- Clamps the outer ring of a servo motor's front bearing in its aluminium seat, so that the shaft has no end play there.
- Datum: the ring's exposed face, rearward positive.
- Bearing: 52 mm outside. The ring's flat face starts at 45.6 mm; inside that lies a seal, sunk 0.4 mm. The inner ring, 33.6 mm, turns.
- Seat: its face is 0.2 mm below the ring's, with three M4 threads on a 61 mm circle, 120° apart.
- A 31 mm shaft collar turns through the middle.
- Room: 88 mm across; the winding begins 5 mm behind the datum, screw heads included.
- Load: 98 N pushing the ring out of its seat, with no credit taken for the bearings' preload.
- 20,000 a year; must not rust.

A flat ring does this job, so it is blanked and pierced from DC01 sheet in one compound stroke, tumbled to remove burrs and zinc plated.

The 44 mm bore covers the whole flat of the outer ring. It overhangs the seal by 0.8 mm but cannot touch it, since the seal is sunk, and it clears the turning collar by 6.5 mm.

Because the ring stands 0.2 mm proud, the plate meets it first and the screws pull it down like a stiff spring. At 98 N each screw carries only 33 N, so clamping, not strength, decides the thickness. I take 2 mm, which leaves 3 mm for low screw heads in front of the winding.

The outside is 74 mm. That leaves 4.2 mm of steel beyond each 4.5 mm hole and stays well inside the 88 mm room.

The model, in CadQuery:

```python
"""Bearing retainer."""

import cadquery as cq

CLEARANCE = {3: 3.4, 4: 4.5, 5: 5.5}
RETAINER_CIRCLE, RETAINER_ANGLES = 61, (90, 210, 330)
RETAINER_D, RETAINER_BORE, RETAINER_T = 74, 44, 2


retainer = (
    cq.Workplane("XY")
    .circle(RETAINER_D / 2)
    .circle(RETAINER_BORE / 2)
    .extrude(RETAINER_T)
    .cut(
        cq.Workplane("XY")
        .polarArray(RETAINER_CIRCLE / 2, RETAINER_ANGLES[0], 360, len(RETAINER_ANGLES))
        .circle(CLEARANCE[4] / 2)
        .extrude(RETAINER_T)
    )
)

result = retainer
```
